Design the insulating piece that carries two brush levers in a 24 V motor. z runs rearward from the mounting face; angles are from the plus terminal.

- Housing: 30 mm bore up to z = 66, then 33 mm. A 3 mm round keyway at 14.6 mm radius, −60°, z = 63.5 to 66, sets the timing.
- Metal end shield: inner face at z = 68, rear face at z = 71. Its skirt runs forward to z = 66 and is 30.4 mm inside at the root, with a 0.5 mm fillet. Its hub is a cone, 12.2 mm at z = 64.5 to 16 mm at z = 68. It has 6 mm notches outside 14.4 mm radius at −60° and 120°, and 2.6 × 5 mm windows at 12.8 mm radius, 0° and 180°.
- Terminals: 2.8 × 0.5 mm, in the windows, z = 61 to 77.5.
- Lever pins: 1.5 mm, at 10.5 mm radius, 119.7° and 299.7°, z = 54.5 to 66.5. Levers with bushes fill z = 55.7 to 62.6.
- Springs: 4.1 mm inside, round the pin axes, 12 N·mm at most. Their tails push outward at 13.4 mm radius, 86° and 266°.

Live parts must not reach metal. 100 °C; 30,000 a year.

Heat, insulation and accurate pin positions call for PPS-GF40, moulded round terminals and pins so that neither is fitted later.

- The floor is a 29.4 mm disc, 1.8 mm thick, lying against the shield's inner face.
- Two 3.6 mm bosses rise 3.5 mm round the pins. They grip each pin over 3.8 mm, guide its spring and stop the lever's bush at z = 62.7.
- Two walls, 1.25 mm thick at 14 mm radius, run forward to z = 57. They keep the levers off the housing, stop their lift and take the springs' tails. A 1.4 mm peg beside each wall traps the tail.
- A conical hood with a 0.83 mm wall (0.95 mm along the radius) covers the flank of the shield's hub, which would otherwise face the levers and springs bare. It is open in front, so the hub's end stays bare, 2.7 mm behind the levers.
- Collars of 2.4 × 4.8 mm insulate the terminals through the windows, up to z = 73.5.
- A 2.8 mm key fits the keyway, and two lugs 5.8 mm wide clock the shield by its notches.

Walls and bosses are drafted along z, the mould's opening direction.

The part in CadQuery (millimetres):

```python
"""Brush carrier. Insulates and carries the brush gear. Its key enters the housing's keyway; its lugs lie over the housing's shoulder, and clock the shield by its notches."""

import math
import cadquery as cq

LEAD_IN = 0.3
DRAFT = 1
SLIM_DRAFT = 0.6
BODY_L = 71
KEYWAY_D = 3
KEYWAY_R = 14.6
KEY_Z = 64
SHIELD_T = 3
SHIELD_Z = 66
CAST_FILLET = 0.5
SHIELD_HUB_D = 12.2
SHIELD_ROOT_D = 16
SHIELD_HUB_Z = 64.5
NOTCH_W, NOTCH_R, NOTCH_ANGLE, KEY_T = 6, 14.4, -60, 1.6
PLAY, ROOT_FILLET = 0.2, 0.3  # between moulded and cast faces; inside corners of mouldings
BRUSH_ANGLE, BRUSH_Z, BRUSH_W = 55, 55.8, 6
PIVOT = (4.5, 9.5)
PIN_D, PIN_L, PIN_EDGE = 1.5, 12, 0.15  # moulded into the carrier, with 1.5 of plastic behind it
GROOVE_D, GROOVE_W, GROOVE_FROM = 1.2, 0.35, 0.75  # for a retaining washer DIN 6799 size 1.2, which wants a land of 0.6
BUSH_FLANGE_T = 0.8
BRUSH_PLAY = 0.1  # the bush floats by this toward the boss, and by this and the groove's play toward the clip
PIN_Z = BRUSH_Z - 2 * BRUSH_PLAY - GROOVE_W - GROOVE_FROM
CARRIER_D, CARRIER_Z, CARRIER_BACK_Z = 29.4, SHIELD_Z + PLAY, BODY_L - SHIELD_T
BOSS_D, BOSS_Z = 3.6, BRUSH_Z + BRUSH_W + BUSH_FLANGE_T + BRUSH_PLAY
GUARD_R, GUARD_T, GUARD_Z, GUARD_FROM, GUARD_SPAN = 14, 1.25, 57, -20, 105
HOOD_Z, HOOD_W = 63.7, 0.95  # a hood over the shield's hub: bare live parts stay 1.2 or more from the metal of the case
PEG_D, PEG_H = 1.4, 1.8  # the spring's tail drops in between this peg and the guard wall
SPRING_WIRE, SPRING_R = 0.5, 2.3
SPRING_TAIL_ANGLE = -40
TAB_W, TAB_T, TAB_R, TAB_HOLE, TAB_CORNER = 2.8, 0.5, 12.8, 1.3, 0.6
TAB_FOOT_Z, TAB_TIP_Z, TAB_HOLE_Z = 61, 77.5, 76
ANCHOR_D, ANCHOR_Z = 1.5, 69.5  # the plastic keys through this hole
COLLAR_W, COLLAR_T, COLLAR_Z = 4.8, 2.4, 73.5


def polar(r, angle):
    return cq.Vector(r * math.cos(math.radians(angle)), r * math.sin(math.radians(angle)), 0)


def taper(length, degrees=DRAFT):
    return length * math.tan(math.radians(degrees))


def turned(*corners):
    """A round piece, from its (radius, z) corners."""
    return cq.Workplane("XZ").polyline(corners).close().revolve(360, (0, 0, 0), (0, 1, 0))


def level(z, x=0, y=0):
    return cq.Workplane("XY", origin=(x, y, z))


def rounded(width, height, radius):
    return cq.Sketch().rect(width, height).vertices().fillet(radius)


def pair(part, angle=0):
    """The part turned by the angle, with its twin across the axis."""
    part = part.rotate((0, 0, 0), (0, 0, 1), angle)
    return part.union(part.rotate((0, 0, 0), (0, 0, 1), 180))


def hub_radius(z):
    return (SHIELD_HUB_D + (SHIELD_ROOT_D - SHIELD_HUB_D) * (z - SHIELD_HUB_Z) / (CARRIER_BACK_Z - SHIELD_HUB_Z)) / 2


def make_terminal():
    x = TAB_R - TAB_T / 2
    blade = (
        cq.Workplane("YZ", origin=(x, 0, (TAB_FOOT_Z + TAB_TIP_Z) / 2))
        .rect(TAB_W, TAB_TIP_Z - TAB_FOOT_Z)
        .extrude(TAB_T)
        .edges("|X")
        .fillet(TAB_CORNER)
    )
    holes = (
        cq.Workplane("YZ", origin=(x, 0, 0))
        .moveTo(0, TAB_HOLE_Z)
        .circle(TAB_HOLE / 2)
        .moveTo(0, ANCHOR_Z)
        .circle(ANCHOR_D / 2)
        .extrude(TAB_T)
    )
    return blade.cut(holes)


def hood_room():
    """The room that the carrier leaves for the shield's hub."""
    flare = CARRIER_BACK_Z - CAST_FILLET
    return turned(
        (0, HOOD_Z),
        (hub_radius(HOOD_Z) + PLAY, HOOD_Z),
        (hub_radius(flare) + PLAY, flare),
        (SHIELD_ROOT_D / 2 + CAST_FILLET, CARRIER_BACK_Z),
        (0, CARRIER_BACK_Z),
    )


PIN_GROOVES = (GROOVE_FROM, PIN_L - GROOVE_FROM - GROOVE_W)


def make_pivot_pin():
    """Alike at both ends: one groove anchors it in the carrier, the other takes the clip."""
    r, c, g = PIN_D / 2, PIN_EDGE, GROOVE_D / 2
    outline = [(0, 0), (r - c, 0), (r, c)]
    for z in PIN_GROOVES:
        outline += [(r, z), (g, z), (g, z + GROOVE_W), (r, z + GROOVE_W)]
    outline += [(r, PIN_L - c), (r - c, PIN_L), (0, PIN_L)]
    return turned(*outline)


def spring_tip():
    """The tip of the spring's tail, which bears on the guard wall."""
    tail = polar(1, SPRING_TAIL_ANGLE)
    end = cq.Vector(*PIVOT) + polar(SPRING_R, SPRING_TAIL_ANGLE + 90)
    reach = GUARD_R - GUARD_T / 2 - SPRING_WIRE / 2 + 0.03
    length = math.sqrt(end.dot(tail) ** 2 + reach**2 - end.x**2 - end.y**2) - end.dot(tail)
    return end + tail * length


def make_guard():
    first = BRUSH_ANGLE + GUARD_FROM
    last = first + GUARD_SPAN
    middle = (first + last) / 2
    inner, outer = GUARD_R - GUARD_T / 2, GUARD_R + GUARD_T / 2
    start = polar(outer, first)
    return (
        level(CARRIER_Z)
        .moveTo(start.x, start.y)
        .threePointArc(polar(outer, middle), polar(outer, last))
        .threePointArc(polar(GUARD_R, last) + polar(GUARD_T / 2, last + 90), polar(inner, last))
        .threePointArc(polar(inner, middle), polar(inner, first))
        .threePointArc(polar(GUARD_R, first) + polar(GUARD_T / 2, first - 90), start)
        .close()
        .extrude(GUARD_Z - CARRIER_Z, taper=SLIM_DRAFT)
    )


peg = spring_tip() - polar(PEG_D, SPRING_TAIL_ANGLE) - polar((PEG_D + SPRING_WIRE) / 2 + PLAY, SPRING_TAIL_ANGLE + 90)

key_r = (KEYWAY_D - PLAY) / 2
key = turned(
    (0, KEY_Z),
    (key_r - LEAD_IN, KEY_Z),
    (key_r - taper(CARRIER_Z - KEY_Z), KEY_Z + LEAD_IN),
    (key_r, CARRIER_Z),
    (0, CARRIER_Z),
).intersect(
    level(KEY_Z, GUARD_R - KEYWAY_R).box(KEYWAY_D, KEYWAY_D, KEYWAY_D, centered=(False, True, False))
)

hood = turned(
    (0, HOOD_Z),
    *[(hub_radius(z) + PLAY + HOOD_W, z) for z in (HOOD_Z, CARRIER_Z)],
    (0, CARRIER_Z),
)
lug = (
    level(CARRIER_Z, NOTCH_R + PLAY / 2 + KEY_T / 2)
    .placeSketch(rounded(KEY_T, NOTCH_W - PLAY, 0.7))
    .extrude(BODY_L - CARRIER_Z, taper=DRAFT)
)
collar = (
    level(CARRIER_BACK_Z, TAB_R)
    .placeSketch(rounded(COLLAR_T, COLLAR_W, 0.8))
    .extrude(COLLAR_Z - CARRIER_BACK_Z, taper=DRAFT)
)
spring_peg = level(CARRIER_Z, peg.x, peg.y).circle(PEG_D / 2).extrude(-PEG_H, taper=DRAFT)
boss = level(CARRIER_Z, *PIVOT).circle(BOSS_D / 2).extrude(BOSS_Z - CARRIER_Z, taper=DRAFT)

carrier = (
    level(CARRIER_Z)
    .circle(CARRIER_D / 2)
    .extrude(CARRIER_BACK_Z - CARRIER_Z, taper=DRAFT)
    .union(hood)
    .cut(hood_room())
    .union(pair(lug, NOTCH_ANGLE))
    .union(pair(collar))
    .union(pair(make_guard()))
    .union(key.translate((KEYWAY_R, 0, 0)).rotate((0, 0, 0), (0, 0, 1), NOTCH_ANGLE))
    .union(pair(spring_peg, BRUSH_ANGLE))
    .union(pair(boss, BRUSH_ANGLE))
)
carrier = (
    carrier.edges()
    .filter(lambda edge: edge.geomType() == "CIRCLE" and abs(edge.radius() - BOSS_D / 2) < 0.01)
    .fillet(ROOT_FILLET)
)
carrier = carrier.cut(pair(make_pivot_pin().translate((*PIVOT, PIN_Z)), BRUSH_ANGLE)).cut(pair(make_terminal()))

result = carrier
```
